Twelve copper fingers, 30° apart, grip an 18 mm pin in a gas-blast switch. Every second finger carries this part on its end, to take the arc.

- Datum: the finger's end face. It is 4 mm wide and flat from 10 to 17 mm from the pin's axis; the finger reaches out to 19.5 mm.
- The part must meet the pin first and leave it last. It breaks 630 A and closes onto 50 kA peak.
- The six together must shield all twelve finger ends, bare ones included, from high voltage.
- The bare fingers must move freely beside it. Without the pin, all finger ends close in by 0.9 mm.
- A nozzle surrounds them: 27.5 mm in radius up to 1.5 mm ahead of the datum, then narrowing to 10 mm at 20.5 mm.
- 9,000 a year.

Copper fingers would burn away under the arc, so the last touch belongs to tungsten-copper: the tungsten resists the heat and the copper conducts. At 9,000 a year it pays to press the part to shape and infiltrate it, which leaves only tumbling.

Each tip is a sector of a ring, nearly 60° wide, so six of them make a crown over all twelve fingers. Slits of 1.6 mm part them. When the pin leaves and the fingers close in by 0.9 mm, 0.7 mm remains, and the tips do not jam.

The crown is 39 mm across, like the fingers. Its front edges are rounded, 5 mm outside and 3.5 mm inside, to lower the electric field and lead the pin in. The bore is 18.1 mm.

A foot of 7 x 4 x 0.5 mm matches the flat on the finger's end, where it is brazed. It lifts the sector 0.5 mm clear of the bare fingers on both sides.

The part in CadQuery (millimetres):

```python
"""Finger tip."""

from math import cos, radians, sin
import cadquery as cq

PIN_D = 18
FINGERS = 12
FINGER_T = 4
FINGER_OUT = 19.5
FINGER_TIP_L = 6.5
FINGER_TIP_R = 17
TIP_FOOT, TIP_SLIT = 0.5, 1.6  # the slits between the fingers' tips narrow to 0.7 when the switch is open
ARC_FINGERS = FINGERS // 2

toe, half = PIN_D / 2 + 0.05, radians(180 / ARC_FINGERS)

ring = (
    cq.Workplane("XZ")
    .moveTo(toe, TIP_FOOT)
    .lineTo(FINGER_OUT - 0.8, TIP_FOOT)
    .tangentArcPoint((0.8, 0.8))
    .lineTo(FINGER_OUT, FINGER_TIP_L - 5)
    .tangentArcPoint((-5, 5))
    .lineTo(toe + 3.5, FINGER_TIP_L)
    .tangentArcPoint((-3.5, -3.5))
    .close()
    .revolve(360, (0, 0, 0), (0, 1, 0))
)

u, v = 2 * FINGER_OUT * cos(half), 2 * FINGER_OUT * sin(half)
wedge = (
    cq.Workplane("XY")
    .polyline([(0, 0), (u, -v), (u, v)])
    .close()
    .extrude(FINGER_TIP_L)
    .translate((TIP_SLIT / 2 / sin(half), 0, 0))
)

foot_l = FINGER_TIP_R - PIN_D / 2 - 1
foot = (
    cq.Workplane("XY")
    .box(foot_l, FINGER_T, TIP_FOOT, centered=(False, True, False))
    .translate((FINGER_TIP_R - foot_l, 0, 0))
)  # brazed on; it keeps the tip off the next fingers

result = ring.intersect(wedge).union(foot)
```
